Under each door of a gas-tight cabinet a flat link limits the swing. It needs a pivot on the door's underside. Depths count downward from that underside.

- **Door:** 1.21 mm sheet of 304. Nitrogen fills the door, so the sheet must stay unpierced.
- **Link:** 1.9 mm thick, with an 8.2 mm hole; its top runs 1.0 mm down. It turns through more than 90 degrees at each opening.
- **Rail:** its top face lies 6.2 mm down, and the pivot sweeps over it.
- **Load:** 480 N sideways from the link when the open door is pushed against its stop.
- **Service:** the link must come off with simple tools, so that the door can be unhung.
- **Cleaning:** 70% isopropanol.
- **Quantity:** 1,200 a year.

No screw or rivet may go through the door, so this pivot is silver-brazed to its surface. It is turned from C360 brass in one chucking; brass brazes well and lets the steel link turn without seizing.

A flange of 14 mm gives the joint 154 mm², three times the area of the bare 8 mm pin, and spreads the pull over the thin sheet. 480 N shears it with about 3 MPa. The joint also takes some bending, so it is to be tested.

The rest is a matter of height, as there are only 6.2 mm:

- flange, 0.8 mm;
- 8 mm pin for the link, 2.1 mm long, which leaves 0.2 mm of play;
- groove, 0.75 mm wide and 6 mm in diameter, for a standard DIN 6799 clip that a screwdriver pushes off;
- end collar below the clip, 1.65 mm.

That adds up to 5.3 mm and leaves 0.9 mm over the rail.

The model, in FreeCAD:

```python
"""Stay stud. Heights count upward from the rail's top; the door's underside lies at z = 6.2."""

import FreeCAD as App
import Part
from FreeCAD import Vector

BUSH_FLANGE, SHIM_T, SHIMS = 3, 1.6, 2  # a door stands on nylon shims and has 2.8 of play above it
DOOR_GAP = SHIMS * SHIM_T + BUSH_FLANGE
STAY_Z = 3.3
STAY_PIN = 8
STAY_COLLAR = 14
STUD_FLANGE, STUD_END, CLIP_GROOVE = 0.8, 0.9, (6, 0.75)  # DIN 6799


def turned(*steps):
    """A round piece along z from steps of (diameter, from, to)."""
    cylinders = [Part.makeCylinder(d / 2, z1 - z0, Vector(0, 0, z0)) for d, z0, z1 in steps]
    return cylinders[0].multiFuse(cylinders[1:]).removeSplitter()


groove = STAY_Z - CLIP_GROOVE[1]

result = turned(
    (STAY_PIN, STUD_END, groove),
    (CLIP_GROOVE[0], groove, STAY_Z),
    (STAY_PIN, STAY_Z, DOOR_GAP),
    (STAY_COLLAR, DOOR_GAP - STUD_FLANGE, DOOR_GAP),
)
Part.show(result)
```
